Each leg of an underwater vehicle carries a steel trim bar on its inboard side. The bar needs something to lie on while it is tied, and afterwards.

- Bar: 117 long, 31.75 wide, 19.05 high, 0.55 kg. It lies lengthwise against the leg. It is shortened in the trim tank, so it has to come off again.
- Leg: an upright acrylic plate, 8 thick. It has two openings, 12.3 long and 5.8 high, centred 17.5 ahead of the bar's middle and 48.5 behind it.
- Three cable ties go round the bar, the shelf and the leg's rail.
- The vehicle gets knocks when it is set down.
- Fresh and sea water; 400 a year.

The ties hold the bar; the shelf only has to carry its weight and keep it level. A flat piece of 5 mm acrylic does that, laser cut and cemented into the leg, which is acrylic too.

It has the bar's own plan, 117 × 31.75, so the ties draw tight round both without a step. The two inboard corners have a radius of 4.

Two tabs, 12 wide and 8 long, fill the leg's thickness and give the cement its area. The openings are 0.8 higher than the sheet is thick, so the cement has to be a gap-filling one, and the shelf is held level while it sets. The bar's 5.4 N acts 15.9 from the leg, a moment of 86 N mm. The front tab is nearer to the bar's middle and takes up to 48.5/66 of it, 63 N mm. Over its section of 12 × 5 that is 1.3 MPa, so a knock of five times the weight makes 6.3 MPa, about a tenth of acrylic's strength, even without help from the ties.

The model, in CadQuery:

```python
"""Ballast shelf. x is aft, with the bar's middle at x = -32.5; y is outboard, from the leg's inner face."""

import cadquery as cq

SHEET, THICK_SHEET = 5, 8
BALLAST_W = 31.75
BALLAST_L = 117
BALLAST_X = -32.5
SHELF_TABS = (-50, 16)
SHELF_TAB = 12

shelf = (
    cq.Workplane("XY")
    .center(BALLAST_X, -BALLAST_W / 2)
    .rect(BALLAST_L, BALLAST_W)
    .extrude(SHEET)
    .edges("|Z and <Y")
    .fillet(4)
)
tabs = (
    cq.Workplane("XY")
    .pushPoints([(x, 0) for x in SHELF_TABS])
    .box(SHELF_TAB, THICK_SHEET, SHEET, centered=(True, False, False))
)

result = shelf.union(tabs)
```
